- Two slim rams pull on opposite sides of a sculpture's wrist. This part lengthens one piston rod and sets its length, so that the pair can be evened up.
- Datum: the centre of the pin at the far end.
- A rod end M6 points back from the pin. Its thread enters this part 26 mm from the pin, and 10 mm of it goes in.
- The piston rod's shoulder stands 146 mm from the pin, with an M8 stud 26 mm long that points toward it.
- Adjustment: 4 mm either way. Each thread has a thin lock nut; the M8 one is 4 mm high.
- Load: a pull of 2.0 kN, never thrust.
- It travels far out on the arm, so weight counts.
- One a year.

The load is a pure pull of 2.0 kN, which is little for a part this size, and every gram hangs far out. So it is turned from 6061 bar: at 24 mm across and 110 mm long it weighs about 0.13 kg, a third of the same piece in steel.

The length leaves 10 mm between sleeve and rod shoulder. The lock nut takes 4 mm of that, and the sleeve can still move 4 mm inward. At the middle setting the stud is 16 mm in; it is never less than 12 mm, and the M8 thread is 24 mm deep.

At the other end an M6 thread of 12 mm takes the rod end's 10 mm. Even with only half of the thread's surface carrying, the shear is about 21 MPa.

A 6 mm hole across the middle takes a tommy bar. With the rod end off its pin, half a turn changes the length by 0.6 mm.

The part in CadQuery (millimetres):

```python
"""Adjusting sleeve. z = 0 is the end that takes the piston rod's stud, 136 mm from the pin that the brief measures from; Z points toward that pin."""

import math
import cadquery as cq

EDGE = 0.5  # lead-in chamfer of turned pieces
EYE_THREAD, EYE_SCREWED_IN = 6, 10  # male rod end (ISO 12240-4, series K)
SLEEVE_D, SLEEVE_L = 24, 110  # evens up the two wrist rams
SLEEVE_THREAD = 8
SLEEVE_STUD = 26
TOMMY_D = 6
COARSE = {6: 1, 8: 1.25}
THIN_NUT = {8: (13, 4)}  # ISO 4035: across flats, height
DRILL_POINT = 118


def tapped(m, deep, drilled):
    """The solid to cut for a tapped hole from z = 0 upward, drawn at the thread's major diameter."""
    r = round(m - COARSE[m], 1) / 2
    tip = r / math.tan(math.radians(DRILL_POINT / 2))
    return (
        cq.Workplane("XZ")
        .polyline([(0, -1), (m / 2, -1), (m / 2, deep), (r, deep), (r, drilled), (0, drilled + tip)])
        .close()
        .revolve(360, (0, 0), (0, 1))
    )


# Tapped at both ends, with a lock nut at each; a tommy bar turns it.
stud_deep = SLEEVE_STUD - THIN_NUT[SLEEVE_THREAD][1] + 2
stud_hole = tapped(SLEEVE_THREAD, stud_deep, stud_deep + 3 * COARSE[SLEEVE_THREAD])

eye_pitch = COARSE[EYE_THREAD]
eye_hole = (
    tapped(EYE_THREAD, EYE_SCREWED_IN + 2 * eye_pitch, EYE_SCREWED_IN + 4 * eye_pitch)
    .rotate((0, 0, 0), (1, 0, 0), 180)
    .translate((0, 0, SLEEVE_L))
)

tommy_hole = (
    cq.Workplane("YZ", origin=(0, 0, SLEEVE_L / 2))
    .circle(TOMMY_D / 2)
    .extrude(SLEEVE_D / 2 + 1, both=True)
)

result = (
    cq.Workplane("XY")
    .circle(SLEEVE_D / 2)
    .extrude(SLEEVE_L)
    .faces("<Z or >Z")
    .edges()
    .chamfer(EDGE)
    .cut(stud_hole)
    .cut(eye_hole)
    .cut(tommy_hole)
)
```
